- Function: one of three planets in the slow last stage of a mower's wheel drive.
- Meshes inward with a hardened sun of 14 teeth and outward with a heat-treated steel ring of 46. Both have module 0.6, 20 degrees and no profile shift.
- Its axis is 9 mm from the main axis.
- It turns on a bought bush, PTFE on bronze, 4 mm inside, 5.5 mm outside and 8 mm long, on a fixed pin.
- Room along the pin: 9.1 mm, between the carrier's face and a thin steel washer.
- Peak output torque is 22.5 N m over the three planets: 833 N on each pin and 417 N in each mesh, reversing.
- About 63 rpm on its pin, in grease.
- 60,000 a year.

Sixteen teeth fill the space between sun and ring: (46 - 14) / 2. With 417 N on a tooth, the root bears about 417 / (8.8 × 0.6 × 0.3) = 263 MPa. That rules out plastic and calls for 16MnCr5, hobbed and case-hardened.

The width is 8.8 mm, which uses the room but leaves 0.3 mm of end play in all. It also covers the 8 mm bush, whose pressure is 833 / (4 × 8) = 26 MPa.

The bore is 5.5 mm, and the bush is pressed in. It is honed after hardening, because heat treatment moves it and the thin bush takes the bore's shape. Between the bore and the tooth roots stay 1.3 mm of steel. Both ends of the bore have a 0.3 mm chamfer, so the bush can enter from either side and nobody has to sort the gears.

The part in build123d (millimetres):

```python
"""Planet 3."""

import math
from typing import NamedTuple
from build123d import *

LEAD_IN = 0.3  # chamfers that guide one piece into another
MODULE = 0.6
PRESSURE_ANGLE = 20
RING_TEETH = 46
ROOT_ROUNDING = 0.3
STEEL_BACKLASH = 0.02
END_PLAY = 0.1
PIN_HOLE_UNDER = {"m6": 0.01, "h6": 0.03}
BUSH_D = 5.5


class Stage(NamedTuple):
    sun: int
    sun_shift: float
    sun_d: float
    stub_d: float  # the sun's teeth are turned down to this where they enter the carrier behind
    planet: int
    planet_shift: float
    pin_r: float
    pin_d: float  # as thin as the load allows: the planets' friction grows with it
    pin_l: float
    face: float  # how far the pins stand out of their carrier
    carrier_t: float
    at: float  # station of the carrier's rear face; wherever they float, the planets stay within their own ring
    pin_fit: str = "m6"

    @property
    def ratio(self):
        return 1 + RING_TEETH / self.sun

    @property
    def pin_hole_d(self):
        return self.pin_d - PIN_HOLE_UNDER[self.pin_fit]

    @property
    def planet_d(self):
        return MODULE * (self.planet + 2 + 2 * self.planet_shift)

    @property
    def planet_w(self):
        return self.face - 2 * END_PLAY

    @property
    def sun_turn(self):
        """A planet with an even number of teeth has one in the ring and one in the sun."""
        return 0 if self.planet % 2 else 180 / self.sun


STAGE_3 = Stage(14, 0, 9.6, 8.9, 16, 0, 9, 4, 16, 9, 7, 32.5, "h6")


def contour(way, *rows):
    """Points (diameter, z) along turned steps (d, from, to, first chamfer, last chamfer); way is -1 outside and 1 in a bore."""
    points = []
    for d, z0, z1, first, last in ((*row, 0, 0)[:5] for row in rows):
        points += [(d + 2 * way * first, z0), (d, z0 + first)] if first else [(d, z0)]
        points += [(d, z1 - last), (d + 2 * way * last, z1)] if last else [(d, z1)]
    return points


def bore(*rows):
    return contour(1, *rows)


def section(skin, hollow=None):
    """Half of a turned piece, between its outer contour and its bore."""
    hollow = hollow or [(0, skin[0][1]), (0, skin[-1][1])]
    with BuildSketch(Plane.XZ) as half:
        with BuildLine():
            Polyline([(d / 2, z) for d, z in skin + hollow[::-1]], close=True)
        make_face()
    return half.sketch


def polar(r, degrees):
    return r * math.cos(math.radians(degrees)), r * math.sin(math.radians(degrees))


def flank(teeth, shift, root_d, tip_d, backlash, module=MODULE):
    """Points (radius, degrees from the tooth's middle) up an involute flank."""
    alpha = math.radians(PRESSURE_ANGLE)
    base = module * teeth / 2 * math.cos(alpha)
    half = (math.pi / 2 + 2 * shift * math.tan(alpha) - backlash / module) / teeth + math.tan(alpha) - alpha
    low, high = (math.sqrt(max((d / 2 / base) ** 2 - 1, 0)) for d in (root_d, tip_d))
    rolls = [low + (high - low) * k / 4 for k in (0, 1.5, 2.5, 3.3, 4)]
    return [(base * math.hypot(1, t), math.degrees(half - t + math.atan(t))) for t in rolls]


def toothed(teeth, shift, tip_d, backlash, root_d=None, module=MODULE, z=0, turn=0, root_rounding=ROOT_ROUNDING):
    """A gear's outline, with one tooth at the angle turn. Below the base circle the flanks run straight to the rounded root."""
    root, rounding = (root_d or module * (teeth - 2.5 + 2 * shift)) / 2, root_rounding * module
    side, pitch = flank(teeth, shift, 2 * (root + rounding), tip_d, backlash, module), 360 / teeth
    foot, top, spread = side[0], side[-1], math.degrees(rounding / root)
    with BuildLine() as tooth:
        for way in (-1, 1):
            Spline([polar(r, way * a) for r, a in side])
            if foot[0] > root + rounding + 1e-6:
                Line(polar(root + rounding, way * foot[1]), polar(foot[0], way * foot[1]))
            ThreePointArc([polar(root + rounding * (1 - math.sin(t)), way * (foot[1] + spread * (1 - math.cos(t)))) for t in (0, math.pi / 4, math.pi / 2)])
        ThreePointArc([polar(top[0], a) for a in (-top[1], 0, top[1])])
        ThreePointArc([polar(root, a) for a in (foot[1] + spread, pitch / 2, pitch - foot[1] - spread)])
    with BuildSketch(Plane.XY.offset(z)) as gear:
        add(Face(Wire([edge.rotate(Axis.Z, turn + k * pitch) for k in range(teeth) for edge in tooth.edges()])))
    return gear.sketch


stage = STAGE_3
hole_d = BUSH_D
backlash = STEEL_BACKLASH
root_rounding = ROOT_ROUNDING
rear_chamfer = LEAD_IN

with BuildPart() as gear:
    extrude(toothed(stage.planet, stage.planet_shift, stage.planet_d, backlash, root_rounding=root_rounding), stage.planet_w)
    revolve(section(bore((hole_d, 0, stage.planet_w, LEAD_IN, rear_chamfer))), Axis.Z, mode=Mode.SUBTRACT)

result = gear.part
```
